On a compact demolition machine the boom's lifting cylinder stands on a pin at the front of the upper body, and this part spreads its force across the structure there. Take the deck's top, its front edge and the centre plane as datum. The deck is 8 mm thick. Two 8 mm lugs hold the pin 28 mm behind the edge and 29 mm up; they are centred 39 mm to each side, and their front edges are straight to 37 mm up. Two 6 mm side walls are centred 67 mm out; above 40 mm their front edges lean forward. All these edges end flush at the front. The cylinder presses down with up to 33 kN or pulls up with 22 kN. A cover lies 9 mm ahead of the edge, and moving track belts pass 86 mm below the deck's top. Yearly need: 50.

Each lug brings half the push, 16.6 kN, and the stiff side wall is only 28 mm further out. A plate welded across all the front edges works as a short, deep beam between them.

It is laser-cut from 8 mm S355, which leaves 1 mm to the cover. It stands 39 mm above the deck's top, so it covers the lugs' straight edges, and hangs 74 mm below, 12 mm clear of the belts.

At that height of 113 mm the bending is 16.6 kN x 28 mm = 465 N m on 17 cm3, or 27 MPa, so the plate is chosen for stiffness more than strength. It is 320 mm wide along the top and narrows to 200 mm at the bottom. The corners are rounded, and the exposed edges are chamfered on the mill because hands reach them.

CAD program (CadQuery, mm):

```python
"""Nose plate. x runs forward from the deck's front edge and y from the centre plane; z is the height above the ground, with the deck's top at 356.
The 0.3 mm chamfer on the exposed edges is milled, and not drawn."""

import cadquery as cq

DECK_Z = 348
NOSE_T, NOSE_TOP, NOSE_LOW = 8, 395, 282

half = [(100, NOSE_LOW), (160, DECK_Z - 8), (160, NOSE_TOP)]
nose = (
    cq.Workplane("YZ")
    .polyline(half + [(-y, z) for y, z in half[::-1]])
    .close()
    .extrude(NOSE_T)
    .edges("|X and (not <Z) and (not >Z)").fillet(6)
    .edges("|X and <Z").fillet(10)
    .edges("|X and >Z").fillet(4)
)

result = nose
```
